- One link of a roller shutter that closes an 856 mm wide opening in an outdoor cabinet.
- The ends run in two guides. From the opening's middle, their lips end at ±428 mm and their floors lie at ±449 mm. The slot reaches 8 mm outward and 6.5 mm inward of the curtain's hinge line.
- An end cap covers each end and takes 2.8 mm of length.
- The curtain winds onto a drum with its first hinge line at a radius of 55 mm. The drum has a 5.5 mm socket for the top link; the bottom rail hangs by a 5 mm bead.
- The top link carries the whole curtain, about 80 N.
- Rain, sun, dust; public access.
- 640 a year.

At 640 a year a die of our own makes no sense, while a 48 mm roller shutter profile is a stock item. It is 6063-T6, sawn to 890 mm and powder coated. With both caps it measures 895.6 mm between guide floors 898 apart, and it overlaps each lip by 17 mm.

Each slat has a 5 mm bead on top and a 5.5 mm socket below. The socket's mouth is about 4.3 mm wide, so the bead slides in from the end but can't pull out.

The pitch follows from the drum: a 48 mm chord on a 55 mm radius bends each hinge by 52°, and this one allows 53°. The face bulges 6.5 mm outward, inside the guide's 8 mm, which stiffens the slat. Walls are about 1.4 mm round a hollow that takes the end cap's tongue.

The model, in CadQuery:

```python
"""Slat."""

import cadquery as cq

SLAT_PITCH = 48
CURTAIN_X = 445
BEAD_D = 5
SOCKET_D = 5.5
SLAT_WALL = 1.4
SLAT_BULGE = 6.5


def lens(half, outer, inner, middle):
    """A lens between two arcs that bulge outward from a chord."""
    return (
        cq.Workplane("XY")
        .moveTo(0, middle - half)
        .threePointArc((-outer, middle), (0, middle + half))
        .threePointArc((-inner, middle), (0, middle - half))
        .close()
    )


def slat_hollow():
    side = [(-2, 11), (-3.4, 11), (-4.6, 5.5), (-5.1, 0)]
    points = side + [(x, -y) for x, y in side[-2::-1]]
    return cq.Workplane("XY", origin=(0, -SLAT_PITCH / 2, 0)).polyline(points).close()


bead = cq.Workplane("XY").circle(BEAD_D / 2).extrude(CURTAIN_X, both=True)

socket = cq.Workplane("XY", origin=(0, -SLAT_PITCH, 0))
socket_wall = socket.circle(SOCKET_D / 2 + SLAT_WALL).extrude(CURTAIN_X, both=True)
socket_bore = socket.circle(SOCKET_D / 2).extrude(CURTAIN_X, both=True)
socket_mouth = (
    socket.polyline([(0, 0), (-5.5, -4.3), (0, -7), (5.5, -4.3)])
    .close()
    .extrude(CURTAIN_X, both=True)
)

result = (
    lens(SLAT_PITCH / 2 + 1.5, SLAT_BULGE, 0.5, -SLAT_PITCH / 2)
    .extrude(CURTAIN_X, both=True)
    .union(bead)
    .union(socket_wall)
    .cut(socket_bore)
    .cut(socket_mouth)
    .cut(slat_hollow().extrude(CURTAIN_X, both=True))
)
```
